Turning hub of a track drive; it joins the ring gear to the sprocket. Positions w are from the sprocket's middle, toward the motor.
- Two angular-contact bearings, 200 mm outside, 20 wide: w = −2 to 18 and 22 to 42.
- Sprocket: 25 mm thick, bore 252, twelve M12 screws on 274 mm.
- Ring gear: face at w = −15, with a recess 213 mm across and 4 deep; twelve M10 screws on 230 mm, and two 10 mm pins on the same circle, 11 mm deep.
- Fixed gear carrier, 196 mm across, reaches in to w = −4.
- Floating face seal, 212 mm outside: starts at w = 42, lapped face at 54.5.
- Fixed rim, 222 mm across, from w = 55; fixed flange at 61.
- Torque 6,000 N m; chain load up to 67 kN across the axis.
- Oil inside, mud outside. 100 a year.

Everything here is round and shares one axis, so the hub is turned, from a rolled ring of 42CrMo4 that wastes little in the bore.

The two bearing seats are ground in line, at 199.95 mm for a press fit. Between them stands a rib 4 mm wide with a 188 mm bore, against which both outer rings stop. The outboard bore also clears the gear carrier by 2 mm.

The sprocket slides on a 251.92 mm spigot up to a flange, 298 mm across and 20 mm thick. Its screws must hold 6,000 / 0.137 = 44 kN by friction. At 50 kN of preload and a friction of 0.15, twelve give 90 kN.

On the gear side a short pilot of 212.92 mm centres the ring gear, with tapped holes and pin holes in the face behind it. On the motor side the hub carries half of the face seal. Its lip then runs round the fixed rim with 1 mm of gap, a labyrinth that keeps stones from the seal.

The model, in CadQuery:

```python
"""Hub. Its pilot centres the ring gear; its lip runs round the spindle's rim as a labyrinth ahead of the face seal."""

import math
import cadquery as cq

LABYRINTH = 1
RUNNING = 0.08
MAIN_PRESS = 0.05
SPROCKET_T = 25
SPROCKET_PCD = 274
CIRCLE_BOLTS = 12
HUB_D = 252
RING_W1 = -15
HUB_FLANGE_D = 298
HUB_FLANGE_T = 20
HUB_SKIRT_D = 240
HUB_PCD = 230
HUB_THREAD = 17
RING_PILOT_D = 213
RING_PILOT = 4
HUB_DOWELS = 2
DOWEL_D = 10
DOWEL_SUNK = 11
GEAR_GAP = 0.5
MAIN_D = 200
MAIN_W = 20
MAIN_WS = (-2, 22)
MAIN_LAND = 6
FACE_SEAL = (172, 212, 25)
FACE_SEAL_W0 = 42
SPINDLE_RIM_D = 222
SPINDLE_RIM = 6
FACE_SEAL_W = FACE_SEAL_W0 + FACE_SEAL[2] / 2
SPINDLE_RIM_W0 = FACE_SEAL_W + LABYRINTH / 2
SPINDLE_FLANGE_W0 = SPINDLE_RIM_W0 + SPINDLE_RIM
METRIC = {8: (1.25, 9, 13, 5.3, 6.8, 13, 6), 10: (1.5, 11, 16, 6.4, 8.4, 16, 8), 12: (1.75, 13.5, 18, 7.5, 10.8, 18, 10),
          14: (2, 15.5, 21, 8.8, 12.8, 21, 12), 20: (2.5, 22, 30, 12.5, 18, 30, 17), 24: (3, 26, 36, 15, 21.5, 36, 19)}


def polar(r, angle):
    return r * math.cos(math.radians(angle)), r * math.sin(math.radians(angle))


def circle_of(pcd, count, start=0):
    return [polar(pcd / 2, start + 360 * k / count) for k in range(count)]


def chamfered(points):
    """Corners (r, z), where a third number is the corner's chamfer."""
    corners = []
    for before, (r, z, *size), after in zip(points[-1:] + points[:-1], points, points[1:] + points[:1]):
        for other in (before, after) if size else ():
            part = size[0] / math.dist((r, z), other[:2])
            corners.append((r + (other[0] - r) * part, z + (other[1] - z) * part))
        corners += [] if size else [(r, z)]
    return corners


def tapped_holes(mouth, spots, d, depth):
    """Blind tapped holes, from their mouths on the workplane along its normal: the thread, then three pitches of core hole."""
    pitch = METRIC[d][0]
    thread = mouth.pushPoints(spots).circle(d / 2).extrude(depth)
    core = mouth.pushPoints(spots).circle((d - pitch) / 2).extrude(depth + 3 * pitch)
    return thread.union(core)


SPROCKET_BOLT_SPOTS = circle_of(SPROCKET_PCD, CIRCLE_BOLTS, 180 / CIRCLE_BOLTS)
HUB_SCREW_SPOTS = circle_of(HUB_PCD, CIRCLE_BOLTS)
DOWEL_SPOTS = circle_of(HUB_PCD, HUB_DOWELS, 180 / CIRCLE_BOLTS)
HUB_FLANGE_W1, MAIN_SEAT_D, HUB_LIP_D = SPROCKET_T / 2 + HUB_FLANGE_T, MAIN_D - MAIN_PRESS, SPINDLE_RIM_D + 2 * LABYRINTH
HUB_W0, HUB_W1, HUB_PILOT_D = RING_W1 - RING_PILOT + GEAR_GAP, SPINDLE_FLANGE_W0 - LABYRINTH, RING_PILOT_D - RUNNING
HUB_SECTION = [(MAIN_SEAT_D / 2, HUB_W0, 1), (HUB_PILOT_D / 2, HUB_W0, 0.5), (HUB_PILOT_D / 2, RING_W1), ((HUB_D - RUNNING) / 2, RING_W1, 1), ((HUB_D - RUNNING) / 2, SPROCKET_T / 2),
               (HUB_FLANGE_D / 2, SPROCKET_T / 2, 1), (HUB_FLANGE_D / 2, HUB_FLANGE_W1, 1), (HUB_SKIRT_D / 2, HUB_FLANGE_W1, 2), (HUB_SKIRT_D / 2, HUB_W1, 1), (HUB_LIP_D / 2, HUB_W1, 0.5),
               (HUB_LIP_D / 2, SPINDLE_RIM_W0 - LABYRINTH), (FACE_SEAL[1] / 2, SPINDLE_RIM_W0 - LABYRINTH, 0.8), (FACE_SEAL[1] / 2, FACE_SEAL_W0), (MAIN_SEAT_D / 2, FACE_SEAL_W0, 1),
               (MAIN_SEAT_D / 2, MAIN_WS[1]), (MAIN_D / 2 - MAIN_LAND, MAIN_WS[1]), (MAIN_D / 2 - MAIN_LAND, MAIN_WS[0] + MAIN_W), (MAIN_SEAT_D / 2, MAIN_WS[0] + MAIN_W)]

flange_face = cq.Workplane("XY", origin=(0, 0, SPROCKET_T / 2))
ring_face = cq.Workplane("XY", origin=(0, 0, RING_W1))

hub = (
    cq.Workplane("XZ")
    .polyline(chamfered(HUB_SECTION))
    .close()
    .revolve(360, (0, 0, 0), (0, 1, 0))
    .cut(flange_face.pushPoints(SPROCKET_BOLT_SPOTS).circle(12 / 2).extrude(HUB_FLANGE_T))
    .cut(tapped_holes(ring_face, HUB_SCREW_SPOTS, 10, HUB_THREAD))
    .cut(ring_face.pushPoints(DOWEL_SPOTS).circle(DOWEL_D / 2).extrude(DOWEL_SUNK))
)

result = hub
```
